A 24.6 kg drone lands on two level runners, and this is one of them. Measure from its middle.

Two legs stand on it, 121 mm either side. Each ends in a fitting with an 18.2 mm bore, which reaches 13 mm past the leg's axis and is held by an M3 bolt, square to the plane of leg and runner. The legs lean 19° from vertical, sideways. Outside each fitting goes a foam sleeve 135 mm long, which touches the ground.

In a hard landing each sleeve takes 121 N, perhaps all at its outer end. The folded aircraft must pass a 650 mm square. Mud, rain and crop chemicals are normal. 400 a year.

Fittings and sleeves set the length: 121 + 13 + 135 = 269 mm from the middle, so I saw the tube to 540 mm. That stays well inside the 650 mm square.

The bore of the fittings calls for an 18 mm tube. I take 6061 with a 1 mm wall. With 121 N at the very tip, 149 mm from the leg, the moment is 18 N m. On a section modulus of 215 mm³ that is 84 MPa, about a third of yield, so a thicker wall would only add mass.

The two 3.4 mm bolt holes lie where that moment peaks. They run nearly level, only 19° off, so they pierce the tube near its neutral axis and cost little strength.

Sawing, one drilling jig and anodising complete it. There is no bend at the ends, because the foam keeps them off the ground.

CAD program (OpenSCAD, mm):

```openscad
// Skid.

$fn = 96;

TUBE_D = 18;
TUBE_WALL = 1;
LEG_Y = 121;
SKID_L = 540;
CLEAR_3 = 3.4;

eps = 0.1;


module rod(d, length) {
    cylinder(d = d, h = length, center = true);
}


difference() {
    rotate([0, 90, 0])
        difference() {
            rod(TUBE_D, SKID_L);
            rod(TUBE_D - 2 * TUBE_WALL, SKID_L + 2 * eps);
        }
    for (x = [-LEG_Y, LEG_Y])
        translate([x, 0, 0])
            rod(CLEAR_3, 2 * TUBE_D);
}
```
